A sextant's arc needs a divided scale that lies in a groove of the frame, between radii 129.5 and 137 mm from the pivot, 1.0 mm deep and open at both ends, ±45.5° from the frame's centre line. Zero lies 31.75° to the right of that line, each degree of reading takes 0.5° to the left, and marks are needed from -5 to 144 because the vernier reads 19 degrees ahead; its edge sweeps at radius 134.2 mm, with its underside as low as the limb's face, and must never touch the scale. Salt air and wiping are the only wear, and 600 are needed a year.

The marks must stay legible in salt air and concentric with the pivot. Nickel silver stays pale without a coating, and a laser can cut the strip and mark it from the same drawing.

The sheet is 0.8 mm thick. On 0.1 mm of glue in the 1.0 mm groove, its face lies 0.1 mm below the limb, which leaves 0.1 mm under the vernier. The strip runs from radius 130 to 136.5 mm, so it floats 0.5 mm from each wall. Two small nibs at ±40° reach the inner wall and centre it on the pivot.

The 151 ticks are 0.15 mm wide and 0.3 mm deep. They start at radius 135.5 mm, under the vernier, and run 3, 4 or 4.8 mm inward, so every tick shows at least 1.7 mm beyond its edge. The longer ones mark fives and tens. With ticks alone the navigator would have to count the tens from the right-hand end, so the tens bear the figures 0 to 140. These are 1.5 mm high, between radii 130.5 and 132 mm, which leaves 0.5 mm to the short ticks. Each stands just left of its tick, where 5.6 mm is free before the next five and the widest figure takes 3.1 mm. Their straight strokes are as wide and deep as the ticks, so the laser cuts both alike and needs no font.

The part in CadQuery (millimetres):

```python
"""Scale."""

import math

import cadquery as cq

LIMB_HALF = 45.5
GROOVE_IN = 129.5
SIGHT = 9
BEAM = 40
HORIZON_TURN = (SIGHT + BEAM) / 2
MIRROR_SET = 2.5  # index mirror to arm
ARM_ZERO = HORIZON_TURN + MIRROR_SET  # here the mirrors are parallel
FIRST, LAST = -5, 125  # readings
NICKEL_T, TICK_W, TICK_DEPTH = 0.8, 0.15, 0.3
SCALE_IN, SCALE_OUT, TICK_OUT, TICK_L = 130, 136.5, 135.5, (3, 4, 4.8)
SCALE_NIBS = (-40, 40)  # they bear on the groove's inner wall and centre the scale on the pivot
VERNIER_SPAN = 19
DIGIT_R, DIGIT_STEP = 131.25, 0.32  # radius of the digits' middle, and the grid they are drawn on
DIGIT_FIRST, DIGIT_PITCH = 0.9, 1.1  # from a tick to the middle of its figure's last digit, and from digit to digit
DIGITS = (  # corners of the strokes of 0 to 9, on a grid two steps wide and four high
    "10 21 23 14 03 01 10",
    "03 14 10",
    "03 14 23 00 20",
    "04 24 12 21 10 00",
    "20 24 01 21",
    "24 04 02 12 21 10 00",
    "24 14 03 01 10 21 12 02",
    "04 24 10",
    "03 21 10 01 23 14 03",
    "00 10 21 23 14 03 12 22",
)


def sector(inner, outer, start, end):
    def at(r, angle):
        a = math.radians(angle - 90)
        return r * math.cos(a), r * math.sin(a)

    middle = (start + end) / 2
    return (
        cq.Workplane("XY")
        .moveTo(*at(inner, start))
        .threePointArc(at(inner, middle), at(inner, end))
        .lineTo(*at(outer, end))
        .threePointArc(at(outer, middle), at(outer, start))
        .close()
    )


def scale_ticks():
    """Angle and length of each tick; the vernier's zero lies half its span to the right of the arm's middle."""
    readings = range(FIRST, LAST + VERNIER_SPAN + 2)
    return [(ARM_ZERO + VERNIER_SPAN / 4 - n / 2, TICK_L[(n % 5 == 0) + (n % 10 == 0)]) for n in readings]


def digit(value):
    """A digit about the z axis, its top toward +y, in strokes as wide and deep as a tick."""
    corners = [((int(x) - 1) * DIGIT_STEP, (int(y) - 2) * DIGIT_STEP) for x, y in DIGITS[value].split()]
    strokes = cq.Workplane("XY")
    for (x0, y0), (x1, y1) in zip(corners, corners[1:]):
        strokes = strokes.union(
            cq.Workplane("XY")
            .box(math.hypot(x1 - x0, y1 - y0) + TICK_W, TICK_W, TICK_DEPTH, centered=(True, True, False))
            .rotate((0, 0, 0), (0, 0, 1), math.degrees(math.atan2(y1 - y0, x1 - x0)))
            .translate(((x0 + x1) / 2, (y0 + y1) / 2, 0))
        )
    return strokes


strip = sector(SCALE_IN, SCALE_OUT, -LIMB_HALF, LIMB_HALF).extrude(NICKEL_T)
for a in SCALE_NIBS:
    strip = strip.union(sector(GROOVE_IN, SCALE_IN, a - 0.5, a + 0.5).extrude(NICKEL_T))

ticks = [
    cq.Workplane("XY")
    .box(TICK_W, length, TICK_DEPTH, centered=(True, False, False))
    .translate((0, -TICK_OUT, NICKEL_T - TICK_DEPTH))
    .rotate((0, 0, 0), (0, 0, 1), a)
    .val()
    for a, length in scale_ticks()
]
figures = [  # at the tens, each just left of its tick
    digit(int(character))
    .translate((0, -DIGIT_R, NICKEL_T - TICK_DEPTH))
    .rotate((0, 0, 0), (0, 0, 1), a - math.degrees((DIGIT_FIRST + k * DIGIT_PITCH) / DIGIT_R))
    .solids()
    .val()
    for n, (a, _) in enumerate(scale_ticks(), FIRST)
    if n % 10 == 0
    for k, character in enumerate(reversed(str(n)))
]
strip = strip.cut(cq.Workplane(obj=cq.Compound.makeCompound(ticks + figures)))

result = strip
```
